All supply lines of a welding robot enter through one removable panel at the back of its base. Positions are from the panel's centre, seen from outside, x right and y up, in mm.

- Box behind it: seat 166 by 128, four M4 threads on 154 by 116. The box is aluminium and earthed, and its seat is milled, 8 mm wide with inner corners of 16 mm.
- Two rectangular connectors, at x = -48 and x = 3, both at y = -4. Each needs an opening of 28 by 68 and two M4 screws, 92 apart upright, driven from outside with no nuts behind. With its plug in, each stands 122 out from the panel, on a foot 42 wide. The left one carries 200 V.
- User socket and air inlet, both M12 with lock nuts, at (40, -10) and (65, -10).
- Battery pack behind the panel at (52, 30), on two M3 screws 30 apart.
- A tug on a cable can load a connector with 300 N.
- Workshop dust and spatter. Yearly need: 1,500.

A flat panel full of openings suits laser cutting: one program makes the outline, both windows and all the plain holes, with no tool to pay for. It is then drilled and tapped in a jig, and painted, with the connectors' threads plugged and the rim of its back masked 10 mm wide, with inner corners of 16 mm: that reaches 2 mm past the box's seat, so no paint holds the panel off it. The panel carries a 200 V connector, and paint all over could cut it off from earth; the bare rim earths it through the box's milled seat. A film of grease keeps that rim from rusting.

The connectors' screws have no nuts behind them, so the panel must hold their threads. I take DC01 sheet 4 mm thick, which gives M4 a full diameter of thread. A 300 N tug straight out is then 150 N on each screw. A sideways one at the plug's end tips the connector over the edge of its foot, 21 mm from the screws, and puts 300 x 122 / 21 / 2 = 870 N on each. Both are far below the 5 kN or so at which that thread strips. Aluminium threads would wear sooner when connectors are changed.

The outline matches the box's seat, 166 by 128 mm, with 4 mm corners. The windows leave a web of 51 - 28 = 23 mm between them. The M12 fittings get 12.3 mm holes, the corner screws 4.5 and the battery's screws 3.4, so everything but the connectors has play to settle in.

The part in OpenSCAD (millimetres):

```openscad
// Connector plate, seen from outside. x and y are the base's x and z, so the panel's centre lies at (14, 76); its outer face is z = 4.

$fn = 96;

CLEAR_3 = 3.4;
CLEAR_4 = 4.5;
BOX_X = 14;
BOX_Z = 76;
BOX_W = 166;
BOX_H = 128;
PLATE_SCREWS = [154, 116];
PLUG_X = [-34, 17];
PLUG_Z = 72;
USER_X = 54;
AIR_X = 79;
SERVICE_Z = 66;
PLATE_T = 4;
PLUG_SCREWS = 92;
SOCKET_M = 4;
BATTERY_AT = [66, 106];
BATTERY_SCREWS = 30;

module frame(w, h, r) {
    offset(r = r) square([w - 2 * r, h - 2 * r], center = true);
}

// In the base's x and z.
module connector_plate_blank() {
    difference() {
        translate([BOX_X, BOX_Z]) frame(BOX_W, BOX_H, 4);

        // plate fixings
        for (u = [-1, 1], v = [-1, 1])
            translate([BOX_X + u * PLATE_SCREWS[0] / 2, BOX_Z + v * PLATE_SCREWS[1] / 2])
                circle(d = CLEAR_4);

        // battery screws
        for (u = [-1, 1])
            translate([BATTERY_AT[0] + u * BATTERY_SCREWS / 2, BATTERY_AT[1]])
                circle(d = CLEAR_3);

        // user and air connectors
        for (x = [USER_X, AIR_X])
            translate([x, SERVICE_Z]) circle(d = 12.3);

        // plug windows
        for (x = PLUG_X)
            translate([x, PLUG_Z]) frame(28, 68, 3);

        // socket screws, tapped through
        for (x = PLUG_X, v = [-1, 1])
            translate([x, PLUG_Z + v * PLUG_SCREWS / 2]) circle(d = SOCKET_M);
    }
}

linear_extrude(height = PLATE_T) connector_plate_blank();
```
